- Job: close the outer end of a solenoid's pressure tube, guide the hand-override pin and hold the nut that keeps the coil on.
- Datum: the tube's end face, outward positive.
- Tube: mild steel, bore 16, outside 20, chamfered to 19.6 at the end. The joint is permanent.
- Armature: its back rests at -5.2.
- Override pin: 6.05 across, with a head 8 across and 1.5 thick that needs 0.5 mm of play behind the armature. Its outer end then lies at 14.5 and must be sunk, out of reach of knocks. It moves 2.5 mm inward.
- Pin seal: a 3.5 x 1.5 O-ring in a 3.6 groove, squeezed about 17% so that it drags little. It goes in from the tube side.
- Nut: M18 x 1.5 from 5.3 to 13.8, then a 12.8 hole that ends at 15.3.
- The coil, bore 20.1, passes over everything.
- 157 bar inside; coolant outside. 20,000 a year.

The tip stays exposed to coolant, so the cap is stainless 304, turned from bar. It is laser-welded to the tube.

A spigot 16 across centres it in the tube. The spigot is 3.2 long, which puts its back face at -3.2: the pin's 1.5 head and 0.5 of play then just fit before the armature at -5.2. At 157 bar the thrust is 3.2 kN. The weld ring from 16 to 19.6 has 101 mm², so it bears 31 MPa. The collar is 19.6 across, so that the dressed bead stays under the coil's 20.1 bore.

A 6.1 bore over the 3.6 groove leaves 1.25 mm for the 1.5 cord, which is 17% of squeeze. A 60° countersink at the back leads the ring in.

The M18 x 1.5 thread runs from 4.5 to 12.7, behind a relief 15.8 across. The 12.5 tip passes through the nut's hole and ends at 16, which sinks the pin by 1.5 mm.

The model, in CadQuery:

```python
"""Tube cap."""

import cadquery as cq

BODY_L = 70
END = BODY_L / 2
ISO_BOLTS = [(0, 0), (40.5, -0.75), (40.5, 31.75), (0, 31)]
ISO_PORTS = {"P": (21.5, 25.9), "A": (12.7, 15.5), "B": (30.2, 15.5), "T": (21.5, 5.1)}
MID_X, MID_Y = ISO_BOLTS[1][0] / 2, ISO_BOLTS[3][1] / 2
PORTS = {name: (x - MID_X, MID_Y - y) for name, (x, y) in ISO_PORTS.items()}
CENTRE = PORTS["P"][0]  # how far the valve's port P lies from the middle of its body, away from the solenoid
SEAT = 22.75
STROKE = 2
STEM_L = 4.5
EDGE = 0.5
POLE_SEAT = SEAT - CENTRE - END
TUBE_BORE = 16
LAND = 0.3
COLLAR_L = 1.6
NOSE_L = 1.2
WELD_D = 19.6  # the cap lies under the tube's diameter, so that the dressed bead clears the coil
PUSH_L = 29.8
SHIM_T = 0.2
ARMATURE_L = 24
PUSH_Z = POLE_SEAT + STEM_L
ARMATURE_Z = PUSH_Z + PUSH_L + NOSE_L
POLE_Z = ARMATURE_Z - STROKE - SHIM_T
GAP_L = 8
GUIDE_TUBE_L = 21.8
GUIDE_TUBE_Z = POLE_Z + COLLAR_L + GAP_L
CAP_Z = GUIDE_TUBE_Z + GUIDE_TUBE_L
OVERRIDE_BORE = 6.1
OVERRIDE_HEAD = 1.5
FREE_PLAY = 0.5  # behind the armature, so that the shrinking weld cannot press the pin's head on it and push it off its rest
OVERRIDE_Z = ARMATURE_Z + ARMATURE_L + FREE_PLAY
CAP_SPIGOT = CAP_Z - OVERRIDE_Z - OVERRIDE_HEAD
CAP_L, TIP_D, TIP_L, TIP_EDGE = 16, 12.5, 3.3, 1
NUT_THREAD = 18
CAP_COLLAR = 2
RELIEF_D = 15.8
RELIEF_W = 2.5
CAP_NOSE = [(TIP_D - 2 * TIP_EDGE, CAP_L), (TIP_D, CAP_L - TIP_EDGE), (TIP_D, CAP_L - TIP_L), (NUT_THREAD - 4 * EDGE, CAP_L - TIP_L), (NUT_THREAD, CAP_L - TIP_L - 2 * EDGE)]
CAP_BAND = [(WELD_D - 2 * LAND, CAP_COLLAR), (WELD_D, CAP_COLLAR - LAND)]
CAP_BACK = [(TUBE_BORE - 2 * EDGE, -CAP_SPIGOT), (TUBE_BORE, EDGE - CAP_SPIGOT), (TUBE_BORE, 0)]


def section(points):
    """The half section of a round piece about z, from (diameter, z) points."""
    return cq.Workplane("XZ").polyline([(d / 2, z) for d, z in points]).close()


relief = [(NUT_THREAD, CAP_COLLAR + RELIEF_W), (RELIEF_D, CAP_COLLAR + RELIEF_W), (RELIEF_D, CAP_COLLAR)]
cap = (
    section([(0, CAP_L), *CAP_NOSE, *relief, *CAP_BAND, (WELD_D, 0), *reversed(CAP_BACK), (0, -CAP_SPIGOT)])
    .revolve(360, (0, 0, 0), (0, 1, 0))
    .faces("<Z")
    .workplane(origin=(0, 0, 0))
    .cskHole(OVERRIDE_BORE, OVERRIDE_BORE + 2 * LAND, 60)  # leads the O-ring in
)

result = cap
```
